Each pole of a 1250 A plug-in circuit breaker needs an upper conductor that carries its fixed contact inside the case and enters a sprung finger cluster behind it, 8,000 a year in 40 °C air. From the inner face of the case's 10 mm rear wall and the axis of its 41 x 16 mm window, the contact pad, 38 wide and 10 high, sits on the axis 12 mm in front, with a 36 mm wide steel arc horn above it from 9 mm up; two M5 screws come through the wall at ±11 mm, 15 mm up. Behind the wall, cluster fingers set for a 15 mm thick blade press from above and below, their contact line starting 27.2 mm back, and must keep full grip while the blade withdraws 6.3 mm; the cluster floats 0.5 mm up and down, and screw heads begin at 39.5 mm.

Current should run from pad to cluster without a joint, so blade and head are one L-shaped copper forging. At 8,000 a year the dies pay. The blade is milled and the part silvered, for low contact resistance.

The blade is 40 x 15 mm: 1250 / 600 = 2.1 A/mm². It clears the wall's window by 0.4 to 0.5 mm all round. The head is 12 mm thick and rises to 21 mm above the axis, which gives the arc horn its seat and the two M5 threads their place above the blade.

The blade keeps its full thickness up to 33.5 mm behind the wall's inner face. That is 6.3 mm past the start of the fingers' contact line, as asked. The last 4.5 mm taper from 15 to 13 mm. This gives 1 mm of lead-in on each face, more than the cluster's 0.5 mm of float. The tip ends 1.5 mm before the screw heads.

The model, in CadQuery:

```python
"""Upper conductor. x = 0 and z = 0 lie on the window's axis; y runs to the rear, and the wall's inner face is at y = 176."""

import cadquery as cq

UP_Z = 215  # height of the window's axis in the breaker, taken off the heights below
BAR_W, BAR_T = 40, 15  # conductors
CASE_BACK = 186
CASE_WALL = 10
TIP_Y, TIP_TAPER = 214, (4.5, 1)  # rear ends of the conductors; the clusters keep their full grip for 6.3 mm of travel
UP_HEAD_Y, UP_HEAD_Z, UP_SCREW_Z = 164, 236, 230
BAR_SCREWS = (-11, 11)


def blade():
    """The end of a conductor that enters its cluster."""
    long, deep = TIP_TAPER
    return [(TIP_Y - long, BAR_T / 2), (TIP_Y, BAR_T / 2 - deep), (TIP_Y, deep - BAR_T / 2), (TIP_Y - long, -BAR_T / 2)]


back, top = CASE_BACK - CASE_WALL, UP_HEAD_Z - UP_Z
bar = (
    cq.Workplane("YZ")
    .polyline([*blade(), (UP_HEAD_Y, -BAR_T / 2), (UP_HEAD_Y, top), (back, top), (back, BAR_T / 2)])
    .close()
    .extrude(BAR_W / 2, both=True)
    .edges("|X and >Y")
    .fillet(1)
)
screws = (
    cq.Workplane("XZ", origin=(0, back, 0))
    .pushPoints([(u, UP_SCREW_Z - UP_Z) for u in BAR_SCREWS])
    .circle(5 / 2)
    .extrude(back - UP_HEAD_Y)
)

result = bar.cut(screws)
```
